Copper fuse contacts lose their grip as they warm. Design a spring that keeps them closed; one design must serve both contacts of a pole, 200,000 pieces a year.

Each contact is a U of 1.5 mm copper. Measure from the back face of its base, with the jaws pointing forward. The jaws' outer faces are 25.2 mm apart and flat from 3 to 15.5 mm forward on the shorter contact. On one of the two, a tail turns backward starting 3.5 mm from the base's centreline. The housing's side walls stand 15.2 mm either side of the middle, and its ribs 0.9 mm behind the base.

The spring is pushed on from behind, by hand, before the contact goes into the housing. At least 10 N should remain on each side of the fuse cap after the copper has relaxed. The jaws move a few tenths of a millimetre each time a fuse goes in, 1,600 times.

Stainless 301 spring strip keeps its force at temperatures where copper creeps, and needs no plating. I use a U of 0.8 mm strip that sits behind the contact's base and reaches round both jaws.

The width is 7 mm, because the tail on one contact starts its bend 3.5 mm from the centreline. That lets one spring fit both. The bends have a 3.2 mm inner radius, four times the thickness, which hard strip needs to bend without cracking.

The legs lean in 6 degrees and touch the jaws about 11 mm forward of the contact's back face, on the flat of both contacts. Beyond that the tips turn outward, so the spring rides over the jaws when pushed on. It stays within 14.1 mm of the middle.

The shape is drawn as it sits; the die forms the legs about 8 degrees further in. About 5 of these degrees must come from the base, formed with its ends 0.4 mm forward of its middle. A base formed flat would bow back about 0.4 mm at its ends once the jaws spread the legs, and the housing leaves only 0.1 mm behind the spring. The remaining contact force has to be measured.

CAD program (CadQuery, mm):

```python
"""Backing spring. Its tips press the jaws together.

Z = 0 is the spring's own back face, 0.8 mm behind the contact's; the jaws point to +Z.
"""

import math

import cadquery as cq

SPRING_T, SPRING_W, SPRING_R, SPRING_LEAN = 0.8, 7, 3.2, 6
SPRING_LEG = [(10.1, 90 + SPRING_LEAN, SPRING_R), (7.3, -20 - SPRING_LEAN, SPRING_R), (1.6, 0, 0)]


def side(legs, t, offset):
    """Points along a bent strip, offset to the left of its middle line.

    They are the start, the end of each straight, and the middle and end of each bend.
    """
    x, y, heading = 0, t / 2, 0
    stations = [(x, y, heading)]
    for straight, turn, radius in legs:
        x += straight * math.cos(heading)
        y += straight * math.sin(heading)
        stations.append((x, y, heading))
        if turn:
            half_turn = math.radians(turn) / 2
            chord = 2 * (radius + t / 2) * math.sin(abs(half_turn) / 2)
            for _ in range(2):
                x += chord * math.cos(heading + half_turn / 2)
                y += chord * math.sin(heading + half_turn / 2)
                heading += half_turn
                stations.append((x, y, heading))
    return [(x - offset * math.sin(a), y + offset * math.cos(a)) for x, y, a in stations]


outer = side(SPRING_LEG, SPRING_T, -SPRING_T / 2)
inner = side(SPRING_LEG, SPRING_T, SPRING_T / 2)

# The section of a bent strip from the middle of its base toward one side.
spring = (
    cq.Workplane("XZ")
    .moveTo(*outer[0])
    .lineTo(*outer[1])
    .threePointArc(outer[2], outer[3])
    .lineTo(*outer[4])
    .threePointArc(outer[5], outer[6])
    .lineTo(*outer[7])
    .lineTo(*inner[7])
    .lineTo(*inner[6])
    .threePointArc(inner[5], inner[4])
    .lineTo(*inner[3])
    .threePointArc(inner[2], inner[1])
    .lineTo(*inner[0])
    .close()
    .extrude(SPRING_W / 2, both=True)
    .mirror("YZ", union=True)
)

result = spring
```
